There is a 32 mm gap between the two front covers of a truck's electrical bay, from z = 1,080 (top edge of the lower cover) to z = 1,112 (lower edge of the hatch). We need something fixed to the hatch that shuts this gap from behind against fingers, tools and splashes.

The back faces of both covers lie in one plane, y = 0. The bay's side walls have their inner faces at x = ±595. Live cables run from 12 mm behind the covers. Either cover must come straight off forwards while the other stays on. There is no load beyond a careless push. 200 a year.

A flat strip of 3 mm S235, welded to the back of the hatch, is enough against fingers; tools and splashes call for a rubber strip on its front as well. The steel strip takes 3 of the 12 mm in front of the cables, where a folded section would crowd them.

The strip is 50 mm high, from z = 1,082 to 1,132. The upper 20 mm overlap the hatch and give room for the weld. At the bottom it stops 2 mm above the lower cover. If it reached behind that cover, the hatch could not be pulled forwards on its own. The slit that remains there is too narrow for a finger, but a thin blade passes it, and water that runs down the strip drips off behind the lower cover. So a strip of soft rubber, 3 mm thick, 33 mm high and 1,220 mm long, is glued to the front of the steel one after painting. It fills the gap, presses on the lower cover's top edge, covers the play at both ends and comes off forwards with the hatch.

At its ends the gap runs on as a slot through each side wall; the strip doesn't cover those two slots. Each is 32 mm high and runs 55 mm back from the front, so a finger gets through to the cables. Nothing passes through them, so the side walls' designer is asked to leave both out. The last 15 mm of the rubber at each end then lie against the wall's front edge.

The steel strip is 1,184 mm long, which leaves 3 mm to each wall, so the hatch drops in without scraping. The corners are rounded to 3 mm.

The model, in CadQuery, is the steel strip alone, as the rubber is bought and cut to length:

```python
"""Hatch lip."""

import cadquery as cq

T3 = 3.04
T16 = 15.88
T19 = 19.05
HALF = 630
INSIDE = HALF - T16
COVER_SEAM = 1080
COVER_GAP = 32


def make_hatch_lip():  # shuts the gap between hatch and cover from behind; a rubber strip, 3 x 33 x 1220, is glued to its front after painting
    half = INSIDE - T19 - 3
    bottom, top = COVER_SEAM + 2, COVER_SEAM + COVER_GAP + 20
    return (
        cq.Workplane("XZ", origin=(0, 0, (bottom + top) / 2))
        .rect(2 * half, top - bottom)
        .extrude(T3)
        .edges("|Y")
        .fillet(3)
    )


result = make_hatch_lip()
```
